The free wheel at the end of a robot's rubber track is yours. Take the track's middle plane as datum, outboard positive.

A fixed steel axle comes from inboard. It is 5 mm thick up to -7.15 mm, then 3.92 mm, and a 7 mm clip closes it at +7.25 mm. The wheel turns on it at 67 rpm without lubrication.

The track is 20 mm wide with a 2 mm band. Its inner teeth stand at 8 mm pitch, twelve to a turn, and are 2.2 mm high. They taper from 11 x 2.8 mm to 8 x 1.8 mm (across x along). It pulls with 5.4 N, and a hard landing adds 14 N across the axle.

The frame begins at -16 mm, and nothing may pass +13 mm. The track is changed by hand, sideways. Dry rooms; twenty a year.

Both the track's pull and the landing load act in the middle plane, so I centre the bearing there: a 4.0 mm bore, 14 mm long. Even if both push the same way, with 14 + 5.4 = 19.4 N, it carries 19.4 / (14 x 3.92) = 0.35 MPa, which PA12 bears dry. The wheel is printed in nylon powder, and the bore is then reamed, because a printed hole is too rough to run on.

Inboard of the bearing the hub opens to 5.8 mm and swallows the thick part of the axle. Its cone ends at -13 mm. A 1.6 mm web with six holes and six ribs carries the rim.

The drum is 28.6 mm, so that the band's middle lies on twelve pitches. It has twelve tapered pockets and a guiding groove for the teeth. Flanges 1 mm high hold the band, and a hand can still stretch it over them.

CAD program (CadQuery, mm):

```python
"""Idler wheel. The stub axle enters its conical hub. The bearing lies under the track's middle"""

import cadquery as cq

TRACK_W = 20
BAND_T = 2
TOOTH_H, TOOTH_ROOT, TOOTH_TIP = 2.2, (11, 2.8), (8, 1.8)  # across and along
RIM_D, RIM_T, WHEEL_W = 30.6, 1.2, 23
DRUM_D, DISH_D, WHEEL_BORE = 28.6, 26, 21  # the band's middle lies on a circle of 12 pitches
WHEEL_TEETH = 12
GROOVE_H = 0.7
SIDE_PLAY = 0.3
POCKET_PLAY = 0.5
IDLER_DISH, IDLER_WEB, WEB_HOLE, HUB_D, HUB_FOOT, HUB_FROM = -7.5, 1.6, 4, 7.6, 12, -13
IDLER_BORE, BEARING_L, HUB_MOUTH = 4, 14, 5.8


def turned(profile):
    """A round piece along z from its half section, as (diameter, z)."""
    points = [(d / 2, z) for d, z in profile]
    return cq.Workplane("XZ").polyline(points).close().revolve(360, (0, 0, 0), (0, 1, 0))


def both_ways(half):
    return [*half, *[(d, -z) for d, z in reversed(half)]]


def tooth(across=0, along=0):
    """A tooth of the track, tapered all round, that hangs from y = 0; with play, its pocket."""
    root, tip = [(length + 2 * along, width + 2 * across) for width, length in (TOOTH_ROOT, TOOTH_TIP)]
    piece = cq.Workplane("XZ").rect(*root).workplane(offset=TOOTH_H + across).rect(*tip).loft()
    return piece.union(cq.Workplane("XZ").rect(*root).extrude(-BAND_T / 4))


def wheel_rim():
    """The drum. Two low flanges guide the band, and a tooth that misses its pocket is still between the walls of the groove."""
    face, edge, groove = WHEEL_W / 2, TRACK_W / 2 + SIDE_PLAY, TOOTH_ROOT[0] / 2 + SIDE_PLAY
    half = [(WHEEL_BORE, groove - 0.8), (DISH_D, groove + 2.2), (DISH_D, edge), (RIM_D - 2 * RIM_T, face), (RIM_D - 0.4, face), (RIM_D, face - 0.2), (RIM_D, edge + 0.4), (DRUM_D, edge),
            (DRUM_D, groove), (DRUM_D - 2 * GROOVE_H, groove - 0.4)]
    pocket = tooth(SIDE_PLAY, POCKET_PLAY).translate((0, DRUM_D / 2, 0))
    rim = turned(both_ways(half))
    for i in range(WHEEL_TEETH):
        rim = rim.cut(pocket.rotate((0, 0, 0), (0, 0, 1), i * 360 / WHEEL_TEETH))
    return rim


web = (
    cq.Workplane("XY", origin=(0, 0, IDLER_DISH))
    .circle(DISH_D / 2 + 0.2)
    .polarArray((WHEEL_BORE + HUB_FOOT) / 4, 30, 360, 6)
    .circle(WEB_HOLE / 2)
    .extrude(IDLER_WEB)
)
wheel = wheel_rim().union(web)
for angle in (0, 60, 120):
    rib = (
        cq.Workplane("XY", origin=(0, 0, IDLER_DISH))
        .rect(WHEEL_BORE + 1, RIM_T)
        .extrude(BEARING_L / 4 - IDLER_DISH)
        .rotate((0, 0, 0), (0, 0, 1), angle)
    )
    wheel = wheel.union(rib)
wheel = wheel.union(
    turned([(0, HUB_FROM), (HUB_D, HUB_FROM), (HUB_FOOT, IDLER_DISH), (HUB_D, IDLER_DISH + IDLER_WEB), (HUB_D, BEARING_L / 2), (0, BEARING_L / 2)])
)
wheel = wheel.cut(cq.Workplane("XY").circle(IDLER_BORE / 2).extrude(WHEEL_W, both=True))
wheel = wheel.cut(cq.Workplane("XY", origin=(0, 0, -BEARING_L / 2)).circle(HUB_MOUTH / 2).extrude(-WHEEL_W))

result = wheel
```
